- Guides a hand-held filter slide into its channel through a hood's side, and refuses it when turned round or upside down.
- Datum: end face of the channel block; x points outwards, heights from the block's underside.
- Block with its cap: 66 wide, 26.4 high. Two M4 screws go down into it 8 mm behind the end face, 56 apart.
- Slide: 34 wide and 8 high, its underside at height 12, central. Along its lower left edge, seen from outside the hood, it has a rebate 2.5 wide and 1.8 high.
- The hood's inner face is 12 mm out at the slide's height and leans in 13° towards the top. Do not touch it. Its slot for the slide is 58 wide and 30 high, centred on the slide.
- Insertion under 10 N, by feel.
- No light may pass through the walls.
- 400 a year.

A funnel, a key and a leaning end face in one small piece would need a complicated mould. Printing in PA12 powder makes them together, and black dye keeps light out. The process needs generous fits, so there is 0.4 mm of play round block and slide.

A socket with 3 mm walls reaches 16 mm back over the block. Its 10 mm roof takes the two screws. The outer end is cut parallel to the hood's face, 1 mm inside it.

The slide first meets a funnel that narrows at 25° a side over about 6 mm. Its mouth is roughly 40 x 15 mm, so the slide can be found by feel. Then comes a 5 mm throat of 34.8 x 8.8 mm.

One lower corner of the throat is filled by a key that stands 1.4 mm into the slide's height, inside the rebate. A wrongly turned slide has solid metal there. It can rise only 0.4 mm above its running height, so it stops at the key.

CAD program (build123d, mm):

```python
"""Mouthpiece. Sits over the channel block's end, behind the hood's slot; the key in its throat takes the slide only the right way round.

The block's end face is at x = 218, its underside at z = 209.4.
"""

import math
from build123d import *

T = 1.2
CLEAR = {3: 3.4, 4: 4.5, 5: 5.5}
HALF = 242.5
KINK = 185
LEAN = 13
SLOPE = 4
DECK = 163
AXIS = (4, 130)
GUIDE_ENDS = (-199, 218)
HEAD_W = 66
HEAD_H = 46
GUIDE_H = 20
CAP_T = 6
GASKET_FITTED = 0.4
SLIDE_W = 34
SLIDE_T = 8
HEAD_TOP = DECK + HEAD_H
GUIDE_Z = HEAD_TOP + GASKET_FITTED
GUIDE_TOP = GUIDE_Z + GUIDE_H
CAP = GUIDE_TOP + GASKET_FITTED
CAP_TOP = CAP + CAP_T
SLIDE_Z = GUIDE_TOP - SLIDE_T
SLIDE_KEY = (2.5, 1.8)
HEAD_BOLTS, CAP_BOLTS, MOUTH_BOLTS = ([(x, y) for x in along for y in (-28, 28)] for along in ((-120, -30, 15), (-185, 110), (210,)))
MOUTH_SOCKET, MOUTH_WALL, MOUTH_ROOF, MOUTH_PLAY = 16, 3, 10, 0.4
X = Vector(1, 0, 0)
Z = Vector(0, 0, 1)
sin, cos, tan = (lambda a, f=f: f(math.radians(a)) for f in (math.sin, math.cos, math.tan))


def at(x, y, z, way=Z):
    return Plane((x, y, z), z_dir=way).location


def on(z, points, way=Z, about=(0, 0)):
    return [at(about[0] + x, about[1] + y, z, way) for x, y in points]


TOP_FACE = Plane((0, 0, KINK), X, (0, -sin(SLOPE), cos(SLOPE)))
SIDE_FACE, LEFT_FACE = (Plane((s * HALF, 0, KINK), s * TOP_FACE.y_dir, s * cos(LEAN) * X + sin(LEAN) * TOP_FACE.z_dir) for s in (1, -1))
HEAD_AT = Pos(*AXIS, 0)


def drill(places, d, depth=10):
    with Locations(*places):
        Hole(d / 2, depth)


def cuboid(x0, x1, y0, y1, z0, z1):
    return Solid.make_box(x1 - x0, y1 - y0, z1 - z0, Plane((x0, y0, z0)))


def oblong(x0, x1, y0, y1):
    return [(x0, y0), (x1, y0), (x1, y1), (x0, y1)]


end, half = GUIDE_ENDS[1], HEAD_W / 2 + MOUTH_PLAY
throat = oblong(-SLIDE_W / 2 - MOUTH_PLAY, SLIDE_W / 2 + MOUTH_PLAY, SLIDE_Z - MOUTH_PLAY, GUIDE_TOP + MOUTH_PLAY)
with BuildPart() as mouth:
    add(cuboid(end - MOUTH_SOCKET, HALF, -half - MOUTH_WALL, half + MOUTH_WALL, GUIDE_Z - MOUTH_PLAY - MOUTH_WALL, CAP_TOP + MOUTH_ROOF))
    split(bisect_by=Plane(HEAD_AT.inverse() * SIDE_FACE.offset(-T - 1).location), keep=Keep.BOTTOM)
    add(cuboid(end - MOUTH_SOCKET, end, -half, half, GUIDE_Z - MOUTH_PLAY, CAP_TOP), mode=Mode.SUBTRACT)
    with BuildSketch(Plane.YZ.offset(end)):
        Polygon(*throat, align=None)
        Polygon(*oblong(-SLIDE_W, SLIDE_KEY[0] - SLIDE_W / 2 - MOUTH_PLAY, 0, SLIDE_Z + SLIDE_KEY[1] - MOUTH_PLAY), align=None, mode=Mode.SUBTRACT)
    extrude(amount=5, mode=Mode.SUBTRACT)
    with BuildSketch(Plane.YZ.offset(end + 5)):
        Polygon(*throat, align=None)
    extrude(amount=12, taper=-25, mode=Mode.SUBTRACT)
    drill(on(CAP_TOP + MOUTH_ROOF, MOUTH_BOLTS), CLEAR[4], MOUTH_ROOF)

result = mouth.part
```
